The top of a drone's mast carries a satellite receiver under a cap. We need the piece that joins them to the mast, 100 a year. The cap's lower edge is height 0.

- Mast tube: 20 mm outside, its end at -6. A 3.5 mm tapping screw holds it at -18, from the back at 45 degrees.
- Cap: 48 mm square outside. Its mouth is 44 mm square and 6 mm deep, then narrows to 42. Two 2.2 mm tapping screws come through its back wall at height 3, 10 mm either side of the middle.
- Receiver: 38 x 38 mm, 30 g, glued down flat at height 6.
- Its 4 mm lead has a plug that needs a 9 mm hole and goes down the tube.

Loads are wind and handling. Rain runs down the outside.

This is a shelf on a neck. At 100 a year, with screw holes from two directions, I print it in PA12.

The shelf is 43.7 mm square and 6 mm thick. It fills the cap's mouth with 0.15 mm of play on each side and brings the receiver to its height. The cap's two screws bite into 1.8 mm pilots in its back edge.

The neck is 28 mm long and tapers from 40 to 35 mm. It holds the tube in a 20.3 mm bore over 22 mm, enough to keep the receiver from rocking. The tube ends on a step, and a 10 mm hole goes on through the shelf for the plug.

The tube's screw sits in a recess, with its head's seat 13.5 mm from the axis, so nothing stands out to catch a strap.

The part in CadQuery (millimetres):

```python
"""Mast head. The neck on the tube, with the shelf for the satellite receiver at z = 0."""

import cadquery as cq

TAPPING_CLEAR = 3.9
MAST_D = 20
MAST_LEAD_BORE = 10
MAST_PIN_IN = 12
MAST_PIN_SEAT = 13.5
MAST_NECK_H = 28
MAST_NECK_BORE = 22
MAST_CAP_W = 48
MAST_SHELF_T = 6
CAP_SCREW_X = 10
CAP_PILOT = 1.8

FROM_BACK = -45  # the tube's screw enters from behind at 45 degrees, between -x and +y


def screw_seat(height, seat):
    """The room for a tapping screw that enters a sleeve from -x, its head at the radius seat."""
    plane = cq.Workplane("YZ", origin=(-seat, 0, height))
    shank = plane.circle(TAPPING_CLEAR / 2).extrude(seat)
    head_room = plane.circle(3.6).extrude(-10)
    return shank.union(head_room)


CAP_SCREWS = [(x, 0) for x in (-CAP_SCREW_X, CAP_SCREW_X)]

bore, seat, way = (MAST_D + 0.3) / 2, MAST_NECK_BORE - MAST_NECK_H, MAST_LEAD_BORE / 2

neck = (
    cq.Workplane("XZ")
    .polyline([
        (way, 0),
        (20, 0),
        (17.5, -MAST_NECK_H),
        (bore + 0.5, -MAST_NECK_H),
        (bore, 0.5 - MAST_NECK_H),
        (bore, seat),
        (way, seat),
    ])
    .close()
    .revolve(360, (0, 0), (0, 1))
)
shelf = (
    cq.Workplane("XY")
    .rect(MAST_CAP_W - 4.3, MAST_CAP_W - 4.3)
    .extrude(MAST_SHELF_T)
    .edges("|Z")
    .fillet(3.9)
    .faces(">Z")
    .workplane(origin=(0, 0, MAST_SHELF_T))
    .hole(MAST_LEAD_BORE)
)
cap_pilots = (
    cq.Workplane("XZ", origin=(0, MAST_CAP_W / 2, MAST_SHELF_T / 2))
    .pushPoints(CAP_SCREWS)
    .circle(CAP_PILOT / 2)
    .extrude(9)
)
head = (
    neck.union(shelf)
    .cut(cap_pilots)
    .cut(screw_seat(seat - MAST_PIN_IN, MAST_PIN_SEAT).rotate((0, 0, 0), (0, 0, 1), FROM_BACK))
)

result = head
```
